Handle across the front of a server drive carrier. It plugs the drive in, pulls it out and latches.
- Datum: centre of the frame joint, carrier home; x rearward, y left, z up; mm.
- Pivot: 2 mm vertical pin at (-7.2, -33), hub room z -0.65 to 3.4. Opens 60°.
- Bay: face at x -10.4; side wall outside y -38.1, with a cut-out from x -5.2, 10 long, 8 high, 5 deep. Open, nothing may reach into it.
- Connector: 40 N over 4 mm, both ways. Hand: 25 N at most.
- Shut stop: x -11.9, y 8.4 to 13.3.
- Catch tooth: rear face x -6.15, tip y 11.1, mouth 4.6 high; yields 2 toward +y.
- Air duct behind: z ±4.66, mouth ±5.25; 0.5 l/s must pass. Screw boss in it: front at x -8.3, y -24.7 to -20.1.
- Button beside it starts at y 22.4.
- Opening spring's leg bears at x -9.9, y -26, below z -0.7.
- V-0; 300,000 a year.

Hand and cam share the 40 N. With the toe 9.8 mm from the pin and the hand at 43 mm, the hand gives 40 x 9.8 / 53 = 7 N. I mould the lever in PA6-GF30 V-0, opening front to rear, with side cores for pin hole, throat and barb.

The toe picks up the cut-out's edge about 5.6 mm before home. A heel presses on the bay's face when the lever opens and gives about 5 mm. Between them the web is cut back to clear the bay's wall.

Eight vents pass the air. The beam between their two rows is about 2 mm thick and 7 mm deep; 25 N at the tip puts about 57 MPa in it.

The bore has 0.2 mm of play, so the tip can wander over 2 mm in height. Two ribs as deep as the beam, with 1 mm lead-ins, level it in the duct. The hook's nose is chamfered too. Its barb bites 1.2 mm behind the tooth, and a 35 degree ramp pushes the catch aside.

CAD program (CadQuery, mm):

```python
"""Lever. Its toe cams the carrier into the bay, its heel pushes it out, and its hook latches behind the catch."""

from math import radians, tan
import cadquery as cq

DRAFT = 1
PLAY = 0.2
WALL = 1.4
HALF = 7.5
RAIL_OUT = 38.1
PIVOT_X = -7.2
PIVOT_Y = -33
PIN_D = 2
FRONT = -15.8
LIP = -11.9
FRONT_HALF = 6.75
FRONT_END = 39.3
FRONT_EDGE = 0.5
FINGERS = 5
FINGER_PITCH = 10.2
GRIP, GRIP_YS, LEVER_YS = -13.2, (-18.2, -13, 10, 12.6), (11.2, 14.4)
WEB_ZS, HUB_R, HEEL_Y, HEEL_R, SKIN_END = (-0.6, 3.3), 3.6, -RAIL_OUT, 0.5, -14.9
TOE_XS, TOE_Y, TOE_R, TOE_KNEE = (-5.2, -4.1, -0.8), -42.8, 0.7, -39.2
THROAT_YS = (-36.2, -37.7)  # between heel and toe the web is cut back, to swing clear of the bay's wall
SPINE_X, SPINE_YS, SPINE_HALF, SPINE_LEAD = -8.6, (-27, 10.9), 4.4, 1
BEAM_X, BEAM_YS = -6.2, (-19.5, -16)  # the beam between the two rows of vents deepens past the screw boss
AIR_ZS, AIR_RIB, AIR_R = (0.9, 5.4), 1, 0.8  # vents; their ribs lie between the tips of the spring fingers on the frame's EMI shield
LABEL_YS, LABEL_HALF, LABEL_DEEP = (-37.5, -27), 5, 0.2  # recess for the drive's label
HOOK_Y, HOOK_XS, HOOK_HALF, HOOK_LEAD, BARB_Y = 8.4, (-5.7, -5.3, -4.35), 1.7, 0.7, 12.3  # the barb runs on past the catch's tooth before the lever stops
RAMP = 35
WIRE = 0.5
WIND_R = 2.45
FINGER_YS = [(i - (FINGERS - 1) / 2) * FINGER_PITCH for i in range(FINGERS)]
AIR_YS = [(max(y - FINGER_PITCH + AIR_RIB / 2, SPINE_YS[0] + WALL), y - AIR_RIB / 2) for y in FINGER_YS[:-1]]
STOP_FACE = ((PIVOT_X + HUB_R, PIVOT_Y + 1.5), (TOE_XS[2], TOE_KNEE))
THROAT = [(LIP + PLAY, THROAT_YS[0]), (TOE_XS[0] - 0.1, THROAT_YS[1])]
SLOPE = tan(radians(RAMP))


def prism(corners):
    """An outline in XY, extruded over the lever's full height. A corner's third number is its radius."""
    solid = cq.Workplane("XY", origin=(0, 0, -HALF)).polyline([c[:2] for c in corners]).close().extrude(2 * HALF)
    for x, y, r in (c for c in corners if len(c) == 3):
        solid = solid.edges(cq.selectors.NearestToPointSelector((x, y, 0))).fillet(r)
    return solid


def block(xs, ys, zs, draft=0, r=0):
    """A block with corner radius r. With a draft it narrows along X, from the first place given to the second."""
    section = cq.Sketch().rect(abs(zs[1] - zs[0]), abs(ys[1] - ys[0]))
    if r:
        section = section.vertices().fillet(r)
    plane = cq.Plane((xs[0], sum(ys) / 2, sum(zs) / 2), (0, 0, 1), (xs[1] - xs[0], 0, 0))
    return cq.Workplane(plane).placeSketch(section).extrude(abs(xs[1] - xs[0]), taper=draft)


skin, (start, end) = FRONT + WALL, SPINE_YS

# The beam carries the bending, and ends in the hook.
back = [(SPINE_X, start), (SPINE_X, BEAM_YS[0]), (BEAM_X, BEAM_YS[1]), (BEAM_X, HOOK_Y - 2), (HOOK_XS[2], HOOK_Y, 1)]
barb = [(HOOK_XS[2], BARB_Y - (HOOK_XS[2] - HOOK_XS[1]) * SLOPE, 0.3), (HOOK_XS[1], BARB_Y), (HOOK_XS[0], BARB_Y), (HOOK_XS[0], end - 0.1, PLAY)]
beam = prism([(LIP, start), *back, *barb, (LIP, end - 0.1)])
beam = beam.intersect(block((LIP, 0), (-50, 50), (-HOOK_HALF, HOOK_HALF), DRAFT))
# The hook's nose has a lead-in above and below, to find the catch's mouth
nose = [(HOOK_XS[2] - HOOK_LEAD / SLOPE, HOOK_HALF), (HOOK_XS[2], HOOK_HALF), (HOOK_XS[2], HOOK_HALF - HOOK_LEAD)]
for way in (1, -1):
    beam = beam.cut(
        cq.Workplane("XZ", origin=(0, start, 0))
        .polyline([(x, way * z) for x, z in nose])
        .close()
        .extrude(start - BARB_Y)
    )

# Three of the vents' ribs run in the bezel's duct, and have a lead-in.
# The first two are as deep as the beam, and level the lever before its hook meets the catch
ribs = [
    block((LIP - 0.6, x), (FINGER_YS[1] - 2, y), (-SPINE_HALF, SPINE_HALF), DRAFT)
    .faces(">X")
    .edges("|Y")
    .chamfer(SPINE_LEAD)
    for x, y in ((SPINE_X, end), (BEAM_X, FINGER_YS[2] + 2))
]

# Face: the label block, the sunk grip, and the slanted end
grip = [(FRONT, GRIP_YS[0], 4), (GRIP, GRIP_YS[1], 2), (GRIP, GRIP_YS[2], 0.6), (FRONT, GRIP_YS[3], 0.6)]
part = prism([(LIP, -FRONT_END), (FRONT, -FRONT_END + 0.1, 0.8), *grip, (FRONT, LEVER_YS[1], 0.6), (LIP, LEVER_YS[0], 1.5)])
part = part.intersect(block((LIP, FRONT), (-50, 50), (-FRONT_HALF, FRONT_HALF), DRAFT))
# Round the edges of the top and bottom, but for the rear
part = part.faces("<Z or >Z").edges().filter(lambda e: e.Center().x < LIP - 0.01).fillet(FRONT_EDGE)
part = part.cut(block((FRONT, FRONT + LABEL_DEEP), LABEL_YS, (-LABEL_HALF, LABEL_HALF), r=1))
part = part.cut(block((LIP, skin), (-FRONT_END - 1, start), (WALL - FRONT_HALF, FRONT_HALF - WALL), DRAFT))

# Web, toe and the spring's post, cut to the cam's outline
part = part.union(block((skin, 0), (TOE_Y - 1, start + 1), WEB_ZS, DRAFT))
for ys in ((TOE_Y - 1, HEEL_Y - 0.15), (start - PLAY, start + 2)):
    part = part.union(block((skin, 0), ys, (-WEB_ZS[1], WEB_ZS[1]), DRAFT))
heel = [(SKIN_END, -FRONT_END - 0.1), (skin - 0.1, HEEL_Y - 0.05), (LIP + 0.1, HEEL_Y, HEEL_R), (*THROAT[0], 0.6), (*THROAT[1], 0.4)]
toe = [(TOE_XS[0], TOE_Y, TOE_R), (TOE_XS[1], TOE_Y, TOE_R), STOP_FACE[1], (*STOP_FACE[0], HUB_R), (SPINE_X, start - 0.5)]
part = part.intersect(prism([(FRONT - 1, -FRONT_END - 0.1), *heel, *toe, (SPINE_X, FRONT_END), (FRONT - 1, FRONT_END)]))
part = part.cut(cq.Workplane("XY", origin=(PIVOT_X, PIVOT_Y, -HALF)).circle((PIN_D + PLAY) / 2).extrude(2 * HALF))
for solid in (beam, *ribs):
    part = part.union(solid)

# Air passes above and below the beam.
for way in (1, -1):
    for ys in AIR_YS:
        part = part.cut(block((HOOK_XS[2], FRONT), ys, [way * z for z in AIR_ZS], DRAFT, AIR_R))

# Seat of the spring's leg, open below and behind
part = part.cut(block((SPINE_X, PIVOT_X - WIND_R - WIRE / 2), (start - 1, AIR_YS[0][0] + AIR_R + PLAY), (WEB_ZS[0] - 0.1, -HALF)))

result = part
```
